This shaft takes the drive of a 1/10-scale car from its slipping spur gear to the rear bevel pinion and forward to the centre shaft. Measured from the pinion end, it meets a pinion with a 5 mm D bore (flat 2 mm off centre, to 5.5 mm), two 5 mm bore bearings between 6 and 18.5 mm, and a clutch plate with a 5.02 mm bore and a 2 mm cross pin at 22.3 mm. The spur's 5 mm bearing lies at 32 to 36 mm, and an M5 locknut that sets the clutch spring from 54 to 60.2 mm. A coupling begins at 62.5 mm, with an 11 mm deep socket of 4.02 mm bore and a 2 mm cross pin at 67.5 mm. All these parts except the pinion slide on from the coupling end. Torque reaches 0.9 N m and speed 9,400 rpm. Twelve are needed a year.

Everything from bearings to locknut has to pass over the coupling end, so nothing past the pinion is thicker than 5 mm. The shaft is 5.02 mm where it presses into the pinion, 4.99 mm where it slides through the bearings, M5 from 51.5 mm, then a 4 mm spigot that clears the nut's thread.

The spigot is the weakest section. With its 2.03 mm cross hole about 7.2 mm³ of torsion modulus is left, so 0.9 N m gives 126 MPa in shear if all the drive goes forward. Steel C45 holds that; aluminium would have little left for shocks.

It is turned from each end, threaded, and milled flat for the D bore over 5.5 mm. Both pin holes are reamed in a jig. The pinion seat and the bearing length are ground, as turning alone would not hold a press fit and a sliding fit 0.03 mm apart. Overall length is 72.5 mm.

The model, in build123d:

```python
"""Slipper shaft."""

from functools import cache
from math import radians, sin, tan
from build123d import *

WHEELBASE = 324
SHAFT_D, SPIGOT_D, SPIGOT_L, PIN_D = 5, 4, 10, 2
CROSS_HOLE = PIN_D + 0.03
SLIDING_D = SHAFT_D - 0.01
BEVEL_SEAT, BEVEL_FLAT = SHAFT_D + 0.02, 2  # pressed into the pinion's D bore
INPUT_TOE, INPUT_BEARINGS, INPUT_END = 14.5, (20.5, 29), 33  # inboard of the axle
SLIPPER_PIN = 3.8
SLIPPER_THREAD = (-96, -85)
CUT = Mode.SUBTRACT
HERE = Location()
PLANES = {"x": Plane.YZ, "y": Plane.XZ, "z": Plane.XY}


def outline(plane, points, radius=0):
    """A face through corners (a, b) or (a, b, radius)."""
    spots, ends, edges = [Vector(p[:2]) for p in points], [], []
    for k, p in enumerate(spots):
        r = points[k][2] if len(points[k]) > 2 else radius
        back, ahead = (spots[k - 1] - p).normalized(), (spots[(k + 1) % len(spots)] - p).normalized()
        half = radians(back.get_angle(ahead)) / 2
        run = r / tan(half)
        ends.append((p + back * run, p + (back + ahead).normalized() * (r / sin(half) - r), p + ahead * run) if r else (p,))
    for before, corner in zip(ends[-1:] + ends, ends):
        edges.append(Edge.make_line(before[-1], corner[0]))
        if len(corner) > 1:
            edges.append(Edge.make_three_point_arc(*corner))
    return plane * Face(Wire(edges))


def prisms(axis, outlines, span, radius=0, mode=Mode.ADD, at=HERE):
    low, high = sorted(span)
    plane = Plane(at * PLANES[axis].offset(-high if axis == "y" else low).location)
    extrude([outline(plane, points, radius) for points in outlines], amount=high - low, dir=plane.z_dir, mode=mode)


def prism(axis, points, span, radius=0, mode=Mode.ADD, at=HERE):
    """An outline in the other two coordinates, extruded along an axis over span."""
    prisms(axis, [points], span, radius, mode, at)


def corners(a, b):
    return [(a[0], b[0]), (a[1], b[0]), (a[1], b[1]), (a[0], b[1])]


def block(x, y, z, radius=0, mode=Mode.ADD, at=HERE):
    prism("z", corners(x, y), z, radius, mode, at)


def aim(point, way):
    """A place whose z axis points that way."""
    return Plane(point, z_dir=Vector(*map(float, way))).location


def boss(axis, centre, span, d, mode=Mode.ADD, at=HERE):
    """A round boss along an axis, centred in the other two coordinates; a list of centres gives a pattern."""
    k, (low, high) = "xyz".index(axis), sorted(span)
    with Locations(*[at * aim((*c[:k], low, *c[k:]), [axis == a for a in "xyz"]) for c in (centre if isinstance(centre, list) else [centre])]):
        Cylinder(d / 2, high - low, align=(Align.CENTER, Align.CENTER, Align.MIN), mode=mode)


def bore(axis, centre, span, d, at=HERE):
    boss(axis, centre, span, d, CUT, at)


def turned(profile, axis="z", mode=Mode.ADD, at=HERE):
    """A closed profile of (diameter, place along the axis), revolved."""
    frame = at * {"x": Rot(0, 90, 0), "y": Rot(-90, 0, 0), "z": HERE}[axis]
    section = outline(Plane(frame * Plane.XZ.location), [(p[0] / 2, *p[1:]) for p in profile])
    revolve(section, Axis(frame.position, Plane(frame).z_dir), mode=mode)


def about(half, middle=0):
    return middle - half, middle + half


def solid(profile):
    return [(0, profile[0][1]), *profile, (0, profile[-1][1])]


def input_profile(shoulder):
    """An input shaft from its bevel pinion to the spigot of its coupling."""
    tip = shoulder + SPIGOT_L
    end = [(SLIDING_D, THREAD_START), (SHAFT_D, THREAD_START), (SHAFT_D, shoulder - 0.5)] if shoulder > FRONT_SHOULDER else [(SLIDING_D, shoulder - 0.5)]
    return [(SHAFT_D - 0.6, 0), (BEVEL_SEAT, 0.3), (BEVEL_SEAT, BEVEL_SEAT_L), (SLIDING_D, BEVEL_SEAT_L), *end, (SPIGOT_D, shoulder), (SPIGOT_D, tip - 0.3), (SPIGOT_D - 0.6, tip)]


FRONT_SHOULDER, BEVEL_SEAT_L = INPUT_END - INPUT_TOE, INPUT_BEARINGS[0] - INPUT_TOE - 0.5
THREAD_START, REAR_SHOULDER = (WHEELBASE / 2 - INPUT_TOE + x for x in SLIPPER_THREAD)
REAR_PINS = [FRONT_SHOULDER + SLIPPER_PIN, REAR_SHOULDER + SPIGOT_L / 2]


def input_shaft(shoulder, pins):
    with BuildPart() as shaft:
        turned(solid(input_profile(shoulder)))
        block((BEVEL_FLAT, SHAFT_D), about(SHAFT_D), (0, BEVEL_SEAT_L), 0, CUT)
        for z in pins:
            bore("x", (0, z), about(SHAFT_D + 1), CROSS_HOLE)
    return shaft.part


@cache
def make_slipper_shaft():
    return input_shaft(REAR_SHOULDER, REAR_PINS)


result = make_slipper_shaft()
```
